- Cross-frame in a drone's pod, between the camera turret and the battery bay. 150 a year.
- x counts from the centreline, z from the ground under the feet.
- The pod's inside here is a rounded section 249 mm wide at z 303, with its belly at z 180. The frame's edge is bonded to the pod.
- The hatch opens at z 361. The frame must end below it and leave 12 mm free for the hatch's rim strip at both upper corners.
- The battery floor, 3 mm thick with its underside at z 195.2, enters with two 16 mm tabs at x ±50.
- The turret's shelf is bonded to the front face at x ±22, z 227 to 236. It brings about 30 N in a hard landing.
- Two 3.8 kg packs are pressed lightly against the rear face.
- Leads up to 8 mm thick pass at x ±87, between z 262 and 318.

The frame has to hold the pod's shape, locate a floor and still let the leads through. All of that lies in one plane, so I cut it by laser from 3 mm birch plywood, which bonds well on its edge and needs no tool.

The outline follows the pod's inside and stops at z 359.5, 2 mm under the hatch plane. Arcs of 12 mm radius clear the rim strip at the upper corners.

One window, about 191 mm wide, runs from z 250 to 341. At x ±87 the thickest lead still passes inside its edge. The 26 mm corner radii avoid sharp corners where the frame would crack. Below z 250 only the floor's slots break the sheet, because the turret's shelf is bonded there and the packs bear on the other face.

The two floor slots are 16.2 × 3.2 mm, which gives the tabs 0.2 mm of play for glue.

The part in OpenSCAD (millimetres):

```openscad
/*
Bay bulkhead, drawn flat: x across from the centreline, y up from the ground (the brief's z), z forward from the rear face.

In the pod's rows and the frames' places, y counts aft along the pod instead.
*/

$fn = 96;

POD_WALL = 1;
BOND = 0.18;  // glue line; skins are bonded in their moulds, with an elastic glue
DRAFT = tan(1.5);
PLY = 3;  // ribs, spars, floors and bulkheads
POD_ROWS = [
    [-610, 262, 262, 262, 0, 2, 2],
    [-610, 253, 270, 262, 10, 2, 2],
    [-570, 212, 315, 268, 52, 2.2, 2],
    [-490, 186, 376, 282, 94, 2.7, 2.1],
    [-380, 179, 406, 296, 116, 3, 2.1],
    [-230, 178, 402, 306, 129, 3, 2.1],
    [-50, 179, 406, 312, 136, 3, 2.3],
    [130, 180, 400, 316, 135, 3, 2.3],
    [280, 189, 385, 316, 112, 2.8, 2.2],
    [420, 238, 363, 316, 70, 2.3, 2],
    [535, 279, 351, 315, 36, 2, 2]
];
HATCH_Z = 398;  // plane of the hatch's rim
HATCH_TILT = 8;
RIM_STEP = 12;
BAY_FRAME_Y = -260;
FRAME_RIM = 18;
TAB = 16;
ROOT_X = 142;
FRONT_Z = 169;
GEAR_BOSS = 26;
PACK_FLOOR_Z = FRONT_Z + GEAR_BOSS + BOND;  // the battery floor is bonded on the bosses of the front gear block
PACK_FLOOR_TABS = [-50, 50];
CURVE_STEPS = 16;  // facets between two points of a section

// The sizes at u on the fair curve that the rows pull toward themselves.
function station(rows, u) =
    let (
        n = len(rows),
        pulls = concat([2 * rows[0] - rows[1]], rows, [2 * rows[n - 1] - rows[n - 2]]),
        k = min(max(floor(u), 0), n - 2),
        t = u - k,
        weights = [pow(1 - t, 3), 3 * pow(t, 3) - 6 * t * t + 4, -3 * pow(t, 3) + 3 * t * t + 3 * t + 1, pow(t, 3)]
    )
    weights * [for (i = [0:3]) pulls[k + i]] / 6;

// A station [y, low, high, middle, height, two fullnesses, two leans], one wall further in.
function inset(rows, u, wall) =
    let (
        sizes = station(rows, u),
        before = station(rows, u - 0.01),
        after = station(rows, u + 0.01),
        ways = [0, -1, 1, 0, 1, 0, 0, 0, 0],
        slopes = [for (i = [0:8]) atan2(ways[i] * (after[i] - before[i]), after[0] - before[0])],
        ahead = max(0, min([for (i = [1, 2, 4]) sin(slopes[i])]))
    )
    [for (i = [0:8])
        i == 0 ? sizes[0] + wall * ahead
               : sizes[i] - ways[i] * wall * (1 - ahead * sin(slopes[i])) / cos(slopes[i])];

function station_at(rows, y, wall, low = 0.2, high = len(POD_ROWS) - 1, rounds = 30) =
    let (u = (low + high) / 2, sizes = inset(rows, u, wall))
    rounds == 1 ? sizes
    : sizes[0] < y ? station_at(rows, y, wall, u, high, rounds - 1)
    : station_at(rows, y, wall, low, u, rounds - 1);

// Tangents of the smooth cubic curve through the points; the first and last are given.
function tangents(points, ways, rounds = 40) =
    rounds == 0 ? ways
    : tangents(points, [for (i = [0:len(points) - 1])
        i == 0 || i == len(points) - 1 ? ways[i]
        : (3 * (points[i + 1] - points[i - 1]) - ways[i - 1] - ways[i + 1]) / 4], rounds - 1);

function spline(points, ways) =
    let (last = len(points) - 1, m = tangents(points, ways))
    concat(
        [for (i = [0:last - 1], j = [0:CURVE_STEPS - 1])
            let (t = j / CURVE_STEPS)
            points[i] * (1 + 2 * t) * pow(1 - t, 2) + m[i] * t * pow(1 - t, 2)
            + points[i + 1] * t * t * (3 - 2 * t) + m[i + 1] * t * t * (t - 1)],
        [points[last]]
    );

// Half a section, from low over its height to high.
function arch(sizes) =
    let (
        low = sizes[1], high = sizes[2], middle = sizes[3], height = sizes[4],
        points = [for (k = [0:16])
            let (
                c = cos(k * 180 / 16),
                s = sin(k * 180 / 16),
                far = k > 8 ? 1 : 0,
                full = sizes[5 + far],
                r = pow(pow(abs(c), full) + pow(abs(s), full), -1 / full),
                reach = (far == 1 ? high - middle : middle - low) - sizes[7 + far] * height * r * s
            )
            [height * r * s, middle - reach * r * c]],
        pace = height * PI / 16,
        ways = [for (k = [0:16])
            k == 0 ? [1, sizes[7]] * pace : k == 16 ? [-1, sizes[8]] * pace : [0, 0]]
    )
    spline(points, ways);

POD = [for (row = POD_ROWS) concat(row, [row[5] > 2 ? DRAFT : 0, 0])];

y = BAY_FRAME_Y;
sill = 250;
lintel = FRAME_RIM;

side = arch(station_at(POD, y, POD_WALL + BOND));
room_width = 2 * max([for (p = side) p[0]]);
top = HATCH_Z + y * tan(HATCH_TILT) - 2;
corner_x = lookup(top, [for (p = side) [p[1], p[0]]]);

// The room inside the pod.
module pod_section() {
    polygon(concat(side, [for (i = [len(side) - 2:-1:1]) [-side[i][0], side[i][1]]]));
}

module rectangle_rounded(width, height, r) {
    offset(r = r)
        square([width - 2 * r, height - 2 * r], center = true);
}

linear_extrude(height = PLY)
    difference() {
        pod_section();
        translate([0, top + 50])
            square([2 * ROOT_X, 100], center = true);
        for (x = [-corner_x, corner_x])
            translate([x, top])
                circle(r = RIM_STEP);  // room for the hatch's rim
        translate([0, (sill + top - lintel) / 2])
            rectangle_rounded(room_width - 3.2 * FRAME_RIM, top - lintel - sill, 26);
        for (x = PACK_FLOOR_TABS)
            translate([x, PACK_FLOOR_Z + PLY / 2])
                square([TAB + 0.2, PLY + 0.2], center = true);
    }
```
